- Protects ten cables, each 5.7 mm thick, on their way from a die casting machine's clamp base to the far side of its narrower shot base.
- Datum: x from the clamp base's front end toward the shot base, y from the centre plane toward the far side, z from the floor.
- Cables arrive at about x = -2,300 mm, along the clamp base's near side. That is a flat face at y = -730 mm, from z = 440 to 580 mm; brackets stand out from it above z = 535 mm. Three saddle clips for 32 mm tube are screwed to it, at x = -2,190, -1,570 and -670 mm.
- The shot base's sides are at y = ±490 mm and its deck at z = 560 mm. The crossing must lie between x = 200 and 350 mm, over a 30 mm cable bundle on 10 mm mounts.
- Cables must leave beyond the far side.
- They are drawn in without plugs and need a bend radius of at least 29 mm.
- Splashes of water, oil and hot metal; people step nearby.
- 30 a year.

Hot splashes and feet call for steel, and a single bent tube has no joints to catch the cables. I use S235 tube, 32 x 2 mm, galvanised after bending. Ten cables fill 41 % of its 28 mm bore, which leaves room to draw them through.

The tube lies against the clamp base at z = 462 mm, so its top at 478 mm passes under the brackets. It then slants in to the shot base, rises 163 mm, and crosses at x = 250 mm with 49 mm under it, enough for the 40 mm of bundle and mounts. It ends 70 mm past the far side.

That takes three bends: one of 49 degrees and two of 90. Their centreline radius is 56 mm. Three diameters, 96 mm, would need 192 mm of height for the two upright bends, and there are only 163. Even on the inside of a bend the cables keep a radius of about 42 mm.

The crossing needs supports. Without them 2.2 m of tube would hang free beyond the last clip, and only the clips' grip would keep them from turning down onto the cable bundle. Even if that grip held, a foot that puts 800 N on the middle of the crossing, 920 mm further along x than the last clip, would bend the tube at that clip with 553 N/mm², and S235 yields at 235. So I ask the deck's designer for two steel blocks under it, welded on at y = -430 and 460 mm, clear of the bundle. Each is 49 mm high, 30 mm wide and reaches from x = 228 to 298 mm, with an M6 thread at x = 281 mm for one more saddle clip. Over their span of 890 mm the same foot bends the tube with 134 N/mm². Without them it mustn't be fitted.

Square inner edges at the ends could cut the cables as they are drawn in, so both are rounded by 1 mm before galvanising.

The part in OpenSCAD (millimetres):

```openscad
// Conduit. Here the clamp base's front end is at x = 470, so x is 470 more than in the brief; y and z are the same.

$fn = 96;
eps = 0.1;

BASE_X1 = 470;
BASE_HALF = 730;
SHOT_HALF = 490;
CONDUIT_D = 32;
CONDUIT_WALL = 2;
CONDUIT_BEND = 56;
CONDUIT_TOP = 625;
INNER_EDGE = 1;  // radius at both ends, over which the cables are drawn in
CONDUIT = [
    [-1820, -BASE_HALF - CONDUIT_D / 2, 462],
    [BASE_X1 + 45, -BASE_HALF - CONDUIT_D / 2, 462],
    [720, -SHOT_HALF - 24, 462],
    [720, -SHOT_HALF - 24, CONDUIT_TOP],
    [720, 560, CONDUIT_TOP]
];

function unit(v) = v / norm(v);

// Arc at a corner, as [point, direction] pairs; back and on point away from the corner.
function arc(corner, back, on, radius) =
    let (
        half = acos(back * on) / 2,
        reach = radius / tan(half),
        centre = corner + unit(back + on) * radius / sin(half),
        out = (corner + back * reach - centre) / radius,
        turn = 180 - 2 * half,
        steps = ceil(turn * $fn / 360)
    )
    [for (k = [0:steps])
        let (a = turn * k / steps)
        [centre + radius * (out * cos(a) - back * sin(a)), -back * cos(a) - out * sin(a)]];

// Lines through the points, with an arc at each corner; both ends run on by extra.
function blended(points, radius, extra = 0) =
    let (
        last = len(points) - 1,
        first_dir = unit(points[1] - points[0]),
        last_dir = unit(points[last] - points[last - 1])
    )
    concat(
        [[points[0] - first_dir * extra, first_dir]],
        [for (k = [1:last - 1])
            each arc(points[k], unit(points[k - 1] - points[k]), unit(points[k + 1] - points[k]), radius)],
        [[points[last] + last_dir * extra, last_dir]]
    );

// Side vector of each ring, carried along the path without twist.
function sides(path, side, k = 0) =
    k == len(path) - 1 ? [side] :
    let (t = path[k][1], next = path[k + 1][1])
    concat([side], sides(path, unit(side - (t + next) * (side * next) / (1 + t * next)), k + 1));

// Path of the bore, whose first and last rings are [point, direction, widening] and round its edges.
function bore(points, radius, edge) =
    let (
        path = blended(points, radius, eps),
        last = len(path) - 1,
        end = points[len(points) - 1],
        rings = [for (a = [0:7.5:90]) edge * [1 - cos(a), 1 - sin(a)]]
    )
    concat(
        [[path[0][0], path[0][1], edge]],
        [for (ring = rings) [points[0] + path[0][1] * ring[0], path[0][1], ring[1]]],
        [for (k = [1:last - 1]) path[k]],
        [for (k = [len(rings) - 1:-1:0]) [end - path[last][1] * rings[k][0], path[last][1], rings[k][1]]],
        [[path[last][0], path[last][1], edge]]
    );

// Solid rod along the path, which starts level.
module rod(path, r) {
    n = $fn;
    side = sides(path, [0, 0, 1]);
    last = len(path) - 1;
    rings = [for (k = [0:last], i = [0:n - 1])
        let (a = 360 * i / n, wider = len(path[k]) > 2 ? path[k][2] : 0)
        path[k][0] + (r + wider) * (side[k] * cos(a) + cross(path[k][1], side[k]) * sin(a))];
    skin = [for (k = [0:last - 1], i = [0:n - 1])
        let (p = k * n + i, q = k * n + (i + 1) % n)
        each [[q, p, p + n], [q, p + n, q + n]]];
    polyhedron(
        points = rings,
        faces = concat(
            [[for (i = [0:n - 1]) i]],
            skin,
            [[for (i = [n - 1:-1:0]) last * n + i]]
        ),
        convexity = 6
    );
}

// Tube, bent through the points.
module bent(points, d, radius, wall) {
    difference() {
        rod(blended(points, radius), d / 2);
        rod(bore(points, radius, INNER_EDGE), d / 2 - wall);
    }
}

bent(CONDUIT, CONDUIT_D, CONDUIT_BEND, CONDUIT_WALL);
```
